A drone propeller is clamped to its motor by four M4 countersunk screws with 9 mm heads, on a 30 mm circle. Design the part that goes between the screw heads and the propeller hub. The hub may be wood or carbon laminate and must not be crushed.

Measure from the hub's upper face. With the thickest hub, a 9.95 mm spigot on the motor stands 2 mm above that face and centres your part; with thinner hubs it stands higher and must pass through. Each screw is tightened to 2 N m, about 2.5 kN. The propeller pulls with up to 160 N and takes 5.9 N m.

The outside may be up to 50 mm across. It sits in rain and sun, and users take it off at every propeller change. Make 6,000 a year.

Four screw heads alone would press on about 190 mm² of hub, or 52 MPa with 10 kN in all. A plate 42 mm across spreads that over some 1,230 mm², about 8 MPa. Carbon laminate stands that, but beech or birch begins to crush across the grain at about 7 MPa, so at 2 N m a plate of that size would overload a wooden hub by some 15%. This one therefore takes the full 50 mm, which gives some 1,800 mm² and about 5.5 MPa.

The hub's lower face needs as much room. The motor's seat there is 38 mm across with a 16 mm recess, which leaves some 870 mm² and about 11.5 MPa, and no plate on top can cure that. The rotor cap's designer is asked to widen the seat to 50 mm, for about 5.9 MPa, and to move the inner ends of the air openings outward to make room. Until the cap has that seat, the screws must be tightened to 1 N m only for wood, and the users' instructions must say so. The 5 kN in all then presses on the seat with about 5.8 MPa, and with a friction of 0.2 at 15 mm radius it still holds 15 N m against the propeller's 5.9.

It is 3 mm thick. The countersinks for the 9 mm heads go 2.25 mm deep, so the heads lie flush and 0.75 mm of straight hole remains below. The 10.2 mm bore runs right through, so the spigot centres the plate and can pass when the hub is thin. A chamfer on the bore's underside helps it find the spigot, and the top outer edge is chamfered too.

Aluminium 6061-T6, anodised black, is light and stands the weather. The plate is turned from bar, then drilled and countersunk in a jig.

CAD program (build123d, mm):

```python
"""Propeller plate."""

from build123d import *

UP = (Align.CENTER, Align.CENTER, Align.MIN)
LEAD_IN = 0.4  # chamfer on the bore's underside and the top outer edge
PROP_HOLES = 4
PROP_PCD = 30
PROP_BORE = 10
PLATE_D, PROP_PLATE_T, PLATE_BORE, PLATE_HOLE = 50, 3, PROP_BORE + 0.2, 4.5  # wide enough not to crush a wooden hub
PROP_HEAD_D = 9


def circles(part, *places):
    """The part's round edges at these (diameter, z)."""
    return [e for e in part.edges().filter_by(GeomType.CIRCLE) for d, z in places
            if abs(2 * e.radius - d) < 1e-3 and abs(e.arc_center.Z - z) < 1e-3]


with BuildPart() as plate:
    Cylinder(PLATE_D / 2, PROP_PLATE_T, align=UP)
    Hole(PLATE_BORE / 2)
    chamfer(circles(plate, (PLATE_D, PROP_PLATE_T), (PLATE_BORE, 0)), LEAD_IN)
    with Locations((0, 0, PROP_PLATE_T)), PolarLocations(PROP_PCD / 2, PROP_HOLES):
        CounterSinkHole(PLATE_HOLE / 2, PROP_HEAD_D / 2, counter_sink_angle=90)

result = plate.part
```
